Two whip antennas stand upright on a robot's rear deck, which slopes. Each needs a firm, level seat.

- Antenna mount: M12 x 1 thread, 7 mm long, under a 15 mm seat. A 9 mm stem with a cable socket goes on below it, to 22 mm under the seat.
- Deck: 2 mm steel sheet, sloping at 13.7 degrees, with a 16 mm hole on the antenna's axis.
- The seat lies 10 mm above the sheet, measured on the axis.
- The whip is 620 mm long. When it catches on something, it pulls with about 20 N at its tip.
- Rain, hose water, heat.
- 300 a year.

The sheet is too thin for a thread and is not level, so a solid piece must supply both. It is a slice of 50 mm stainless steel 304 bar, sawn square on top and at 13.7 degrees below, then drilled, tapped M12 x 1 and welded to the deck.

It covers the 16 mm hole with 17 mm to spare all round, and the weld runs round its rim. Height on the axis is 10 mm, and 3.9 mm at the rim's uphill side. At the bore's uphill edge 8.5 mm remain, still more than the mount's 7 mm thread.

A snagged whip gives 20 × 0.63 = 12.6 N m. Over a modulus of 12,200 mm³ that is 1 MPa in the boss. The thin sheet round it is the weak member, and sets the boss's diameter. A 22 mm boss would cover the hole and leave room for a weld, but at its edge the sheet would bend to 3 × 12,600 / (π × 11 × 2²) = 273 MPa. The deck's DC01 steel may yield from 140 MPa, so a snag could leave the antenna leaning. At the edge of the 50 mm boss it is 3 × 12,600 / (π × 25 × 2²) = 120 MPa, and the sheet springs back.

The part in build123d (millimetres):

```python
"""Antenna boss."""

from math import atan2, cos, degrees, radians, sin
from build123d import *

DECK_Z = 360
DECK_BREAK = 250
DECK_TAIL = (-17, 295)
DECK_SLOPE = degrees(atan2(DECK_Z - DECK_TAIL[1], DECK_BREAK - DECK_TAIL[0]))
X, Y, Z = Vector(1, 0, 0), Vector(0, 1, 0), Vector(0, 0, 1)


def polar(r, angle, centre=(0, 0)):
    return centre[0] + r * cos(radians(angle)), centre[1] + r * sin(radians(angle))


def facing(origin, z=Z, x=None):
    """A plane at origin whose normal is z."""
    z = Vector(z).normalized()
    x = Vector(x) if x is not None else Y if abs(z.X) > 0.9 else X
    return Plane(origin, x_dir=x - z * x.dot(z), z_dir=z)


REAR_SLOPE = facing((0, DECK_BREAK, DECK_Z), (0, *polar(1, 90 + DECK_SLOPE)))


def outline(corners, plane=Plane.XY):
    """Sketch through corners (u, v) or (u, v, radius)."""
    with BuildSketch(plane) as sketch:
        Polygon(*[c[:2] for c in corners], align=None)
        for c in corners:
            if len(c) > 2 and c[2]:
                fillet(sketch.vertices().sort_by_distance((c[0], c[1], 0))[0], c[2])
    return sketch.sketch


def turned(outside, inside=(), start=0, edge=0.5, plane=Plane.XY, mode=Mode.ADD):
    """A body of revolution about the plane's normal. Steps are (diameter, end) or (diameter, end diameter, end); square outer corners are chamfered."""
    def run(steps):
        z, points = start, []
        for step in steps:
            points += [(step[0] / 2, z), (step[-2] / 2, step[-1])]
            z = step[-1]
        return points
    loop = run(outside) + run(inside or [(0, outside[-1][-1])])[::-1]
    loop = [Vector(*p) for p, before in zip(loop, loop[-1:] + loop) if p != before]
    corners = []
    for a, b, c in zip(loop[-1:] + loop, loop, loop[1:] + loop[:1]):
        u, v = (b - a).normalized(), (c - b).normalized()
        broken = edge and b.X > 0 and u.cross(v).Z > 0.99 and min((b - a).length, (c - b).length) > 2.1 * edge
        corners += [b - u * edge, b + v * edge] if broken else [b]
    section = outline([(p.X, p.Y) for p in corners], Plane(plane.origin, x_dir=plane.x_dir, z_dir=-plane.y_dir))
    revolve(section, Axis(plane.origin, plane.z_dir), mode=mode)


with BuildPart() as p:
    turned([(50, 10)], [(12, 10)], -7, 0)  # wide, to spare the deck's sheet when the whip snags; starts below the downhill edge
    split(bisect_by=facing((0, 0, 0), REAR_SLOPE.z_dir))

result = p.part
```
